Needed: a cover for the top of a robot's left forearm, where a flat plate carries the forearm past the elbow. Datum: the elbow axis and the arm's middle plane, outward positive; the forearm hangs down.

- Elbow housing: a drum of 67 mm radius, ending at +30 mm. The forearm swings about it from 0 to 130 degrees.
- Upper arm: 90 mm across. Outboard of the drum's end it begins 69 mm from the elbow axis. At 130 degrees it folds close to this cover.
- Plate: its outer face is at +45 mm, and a 2.4 mm lead runs over it.
- Fixing: an M4 thread in a flat face 34 mm behind the forearm's axis, 122 mm below the elbow.
- Below follows a tapered sleeve. Its upper end is 148.3 mm down, 50.2 mm in outer radius, with a 2 mm wall, and needs centring.

No load beyond a knock from a hand. 50 a year.

This cover joins two shapes: a flat cheek beside the elbow and a round, tapering forearm. The cheek follows the drum's 67 mm radius and its outer face lies at 56 mm. Behind the 2 mm wall that leaves 9 mm over the plate, enough for the lead.

What moves decides the cuts. The drum gets 1 mm all round and 0.5 mm at its end. The folded upper arm gets a hollow of 46 mm radius, again 1 mm clear, cut at the full 130 degrees. Where that hollow would thin the wall to a knife edge, the wall stops short and blunt.

At the lower end a lip stands out 6 mm, enters the sleeve with 0.3 mm of play and centres it. One M4 screw, sunk in a 13 mm post, holds the cover to the forearm. Against a knock that alone is too little. Drawn up to 1.2 kN, at a friction of 0.2, it resists turning with about 1.9 N m, which is 15 N at the elbow, 122 mm above. A harder knock would swing the cheek inward through its 0.5 mm gap and rub it on the drum; the lip has too much play to prevent it. A second screw in the same flat face could stand only some 22 mm above the first, and the pair would be sure of no more than about 43 N. So the cheek has a rib inside instead, 3 mm thick and 8.8 mm high, which ends 0.2 mm short of the plate. A knock then lands on the plate, which reaches 46 mm above the axis. The rib is an arch of 45 mm radius about the elbow axis, and its feet end 10 mm above that axis. Its top stands 167 mm above the screw and the cheek's top edge 189 mm, so that edge swings in by 0.23 mm before the rib lands. After that only the 13 mm of flat wall between rib and rim can bend, and to close the rest of the gap takes, by estimate, some 70 N at that edge, against 10 N with the screw alone. A straight rib 25 mm above the axis would leave 32 mm of that wall free, which bend some fifteen times as far. The lead turns into the elbow at the axis, below the rib.

Such a shape has no simple direction to pull a mould, and there is none to be had. It is printed in PA12 powder and painted.

The model, in CadQuery:

```python
"""Left forearm cheek."""

import math
import cadquery as cq

RANGES = {"elbow": (0, 130)}
WALL, SEAM = 2, 0.5  # printed covers, and the gap between two of them
ARM_D = 90
ELBOW_R = 67
ELBOW_SEAM = 30
ELBOW_OUT = 56
FORE_R = 55
WRIST_R = 38
FORE_SEAM = -148
FORE_END = -523
CHEEK_Z, CHEEK_W = -96, 40
CHEEK_FILLET = 60
ROOT_W = 34
FORE_TOP = 45  # the plate's outer face
RIB_R, RIB_T, RIB_GAP, RIB_Z = 45, 3, 0.2, 10  # the arched rib: its radius, its thickness, its gap to the plate, and where its feet end
FAR = 700

CLEARANCE = 4.5
COUNTERBORE = 8
ROOT_GRIP, ROOT_Z = 4, -122


def turned(*corners):
    """A solid of revolution about z through corners (radius, z)."""
    return cq.Workplane("XZ").polyline(corners).close().revolve(360, (0, 0, 0), (0, 1, 0))


def fore_r(z):
    return FORE_R + (WRIST_R - FORE_R) * z / FORE_END


def cheek_outline():
    """The elbow's disc and the tapered cheek below it, blended by an arc on each side."""
    top, bottom = cq.Vector(CHEEK_W + 7, -20), cq.Vector(CHEEK_W - 6, FORE_SEAM + 4)
    down = (bottom - top).normalized()
    out = cq.Vector(-down.y, down.x)
    reach = out.dot(top) + CHEEK_FILLET
    centre = out * reach + down * math.sqrt((ELBOW_R + CHEEK_FILLET) ** 2 - reach**2)
    on_disc = centre * (ELBOW_R / (ELBOW_R + CHEEK_FILLET))
    on_side = centre - out * CHEEK_FILLET
    middle = centre + (on_disc + on_side - centre * 2).normalized() * CHEEK_FILLET
    return (
        cq.Workplane("YZ", origin=(20, 0, 0))
        .moveTo(bottom.x, bottom.y)
        .lineTo(on_side.x, on_side.y)
        .threePointArc((middle.x, middle.y), (on_disc.x, on_disc.y))
        .threePointArc((0, ELBOW_R), (-on_disc.x, on_disc.y))
        .threePointArc((-middle.x, middle.y), (-on_side.x, on_side.y))
        .lineTo(-bottom.x, bottom.y)
        .close()
    )


def forearm_body(wall=0):
    """The round top of the tapered forearm, and the flat cheek that covers the plate beside the elbow."""
    face, end = ELBOW_OUT - wall, FORE_SEAM - wall
    outline = cheek_outline()
    if wall:
        outline = outline.offset2D(-wall)
    cheek = outline.extrude(face - 20).faces(">X").edges().fillet(9 - wall)
    slope = (
        cq.Workplane("XZ")
        .polyline([
            (face + 6, CHEEK_Z + 12 + wall),
            (FAR, CHEEK_Z),
            (FAR, -FAR),
            (10, -FAR),
            (10, CHEEK_Z + wall - 2 * (face - 10)),
        ])
        .close()
        .extrude(FAR, both=True)
    )
    cone = turned((0, -12), (fore_r(-12) - wall, -12), (fore_r(end) - wall, end), (0, end))
    return cheek.cut(slope).union(cone)


def make_left_forearm_cheek():
    # a cover: its outer body less the room inside, in which the screw's boss is left standing
    post = cq.Workplane("XZ", origin=(0, ROOT_W, ROOT_Z)).circle(13 / 2).extrude(-40)
    body = forearm_body().cut(forearm_body(WALL).cut(post))

    # the rib that lands a knock on the plate
    rib = (
        cq.Workplane("YZ", origin=(FORE_TOP + RIB_GAP, 0, 0))
        .circle(RIB_R)
        .circle(RIB_R - RIB_T)
        .extrude(ELBOW_OUT - WALL / 2 - FORE_TOP - RIB_GAP)
        .cut(cq.Workplane().box(2 * FAR, 2 * FAR, FAR, centered=(True, True, False)).translate((0, 0, RIB_Z - FAR)))
    )
    body = body.union(rib)

    # the lip that centres the cone
    r = fore_r(FORE_SEAM)
    lip = turned(
        (r - WALL - 2, FORE_SEAM - 6),
        (fore_r(FORE_SEAM - 6) - WALL - 0.3, FORE_SEAM - 6),
        (r - WALL - 0.3, FORE_SEAM),
        (r - 1, FORE_SEAM),
        (r - 1, FORE_SEAM + 5),
        (r - WALL - 2, FORE_SEAM + 2),
    )
    body = body.union(lip)

    elbow = cq.Workplane("YZ", origin=(-FAR, 0, 0)).circle(ELBOW_R + 1).extrude(FAR + ELBOW_SEAM + SEAM)
    body = body.cut(elbow)

    # room for the upper arm
    bend = RANGES["elbow"][1]
    upper_arm = (
        cq.Workplane("XY")
        .circle(ARM_D / 2 + 1)
        .extrude(FAR)
        .cut(
            cq.Workplane()
            .box(FAR, 2 * FAR, ELBOW_R + 1, centered=(False, True, False))
            .translate((ELBOW_SEAM + SEAM, 0, 0))
        )
    )
    body = body.cut(upper_arm.rotate((0, 0, 0), (1, 0, 0), bend))

    # the wall ends blunt there
    blunt = (
        cq.Workplane("XY", origin=(0, 0, ELBOW_R - 3))
        .circle(ARM_D / 2 + 1)
        .extrude(FAR - ELBOW_R + 3)
        .cut(cq.Workplane().box(2 * FAR, FAR, 2 * FAR, centered=(True, False, True)).translate((0, -9, 0)))
    )
    body = body.cut(blunt.rotate((0, 0, 0), (1, 0, 0), bend))

    # clearance hole, with a well for the screw's head
    hole = cq.Workplane("XZ", origin=(0, ROOT_W, ROOT_Z)).circle(CLEARANCE / 2).extrude(-ROOT_GRIP - 40)
    well = cq.Workplane("XZ", origin=(0, ROOT_W + ROOT_GRIP, ROOT_Z)).circle(COUNTERBORE / 2).extrude(-40)
    return body.cut(hole.union(well))


result = make_left_forearm_cheek()
```
